At the elbow end of a robot's hollow arm, a round opening gives access to the joint's screws and cables. It has to be closed.

- Opening 160 mm across, in a flat machined rim 204 mm across.
- Six M6 threads, 12 mm deep, on a 182 mm circle about the opening's centre, at 30°, 90° and so on.
- A rubber gasket covers the rim, 2 mm thick free and 1.7 mm when squeezed. It must stay squeezed between the screws.
- Air pressure inside up to 50 mbar.
- Overspray and solvent wiping outside; the lid is removed at services.
- Yearly need: 400.

Pressure hardly matters here: 5 kPa on a 160 mm opening is 100 N. The lid's real work is to press on the gasket midway between screws that stand 91 mm apart, so stiffness sets the thickness. I take 6 mm; a 3 mm sheet would bend eight times as much.

It is a flat disc 204 mm across, flush with the rim, with six 6.6 mm holes. With lid and squeezed gasket 7.7 mm thick, an M6 × 16 screw still has 8.3 mm of thread in the arm.

5052 sheet is light and doesn't rust where wiping wears the paint. A laser cuts the outline and holes in one go without tooling. Tumbling then takes off the sharp edges, so that paint holds on them and nobody is cut at a service.

The model, in build123d:

```python
"""Elbow lid."""

import math
from typing import NamedTuple
from build123d import *

PITCH = {3: 0.5, 4: 0.7, 5: 0.8, 6: 1, 8: 1.25, 10: 1.5, 12: 1.75, 16: 2, 20: 2.5}
CLEAR = {3: 3.4, 4: 4.5, 5: 5.5, 6: 6.6, 8: 9, 10: 11, 12: 13.5, 16: 17.5, 20: 24}


class Holes(NamedTuple):
    """Like holes that go into a face. kind: drill, tap, ream, or flat for a spot face or counterbore. lead: a chamfer at the mouth."""
    on: Plane
    at: list
    d: float
    depth: float
    kind: str = "drill"
    fine: float = 0
    lead: float = 0

    @property
    def pitch(self):
        return self.fine or PITCH[self.d]


def polar(r, angle):
    return r * math.cos(math.radians(angle)), r * math.sin(math.radians(angle))


def circle_of(r, count, start=None, about=(0, 0)):
    """Evenly spaced places, which straddle the x axis unless a start angle is given."""
    first = 180 / count if start is None else start
    return [tuple(c + p for c, p in zip(about, polar(r, first + 360 * k / count))) for k in range(count)]


def top(z):
    return Plane.XY.offset(z)


LIDS = {"shoulder": (124, 8), "elbow": (80, 6), "hand": (50, 4)}  # the opening's radius, screws
LID_RIM, LID_T = 22, 6


def lid_screws(lid, x=0):
    return circle_of(LIDS[lid][0] + LID_RIM / 2, LIDS[lid][1], about=(x, 0))


def profile(*corners):
    """Half section to revolve about z, from corners (radius, z) or (radius, z, chamfer)."""
    points = []
    for before, here, after in zip(corners[-1:] + corners[:-1], corners, corners[1:] + corners[:1]):
        spot = Vector(here[:2])
        points += [spot + (Vector(other[:2]) - spot).normalized() * here[2] for other in (before, after)] if len(here) > 2 else [spot]
    return Plane.XZ * Face(Wire.make_polygon(points))


def turned(section, at=Location()):
    return at * Solid.revolve(section, 360, Axis.Z)


def core_size(holes):
    """The drill that goes before a tap or a reamer."""
    if holes.kind == "tap":
        return round(holes.d - holes.pitch + 0.01, 1)
    return round(holes.d - (0.5 if holes.d > 13 else 0.2) * (holes.kind == "ream"), 1)


def run_on(holes):
    """How far that drill goes past the thread or the reamed seat."""
    return 2 * holes.pitch if holes.kind == "tap" else 0.5 * (holes.kind == "ream")


def drill(*tables):
    """Cuts holes into the piece being built."""
    for holes in tables:
        r, depth = holes.d / 2, holes.depth
        corners = [(0, 0), *[(r + holes.lead, 0)] * bool(holes.lead), (r, -holes.lead), (r, -depth)]
        if holes.kind in ("tap", "ream"):
            r, more = core_size(holes) / 2, run_on(holes)
            corners, depth = corners + [(r, -depth), (r, -depth - more)], depth + more
        cutter = turned(profile(*corners, (0, -depth - 0.6 * r * (holes.kind != "flat"))))
        add([holes.on * Pos(*spot) * cutter for spot in holes.at], mode=Mode.SUBTRACT)


def plate(outline, thick, *holes, window=None):
    with BuildPart() as sheet:
        extrude(outline - window if window else outline, thick, (0, 0, 1))
        drill(*holes)
    return sheet.part


def disc(r):
    return Face(Wire.make_circle(r))


def through(spots, size, thick):
    return Holes(top(thick), spots, CLEAR[size], thick)


kind = "elbow"

result = plate(disc(LIDS[kind][0] + LID_RIM), LID_T, through(lid_screws(kind), 6, LID_T))
```
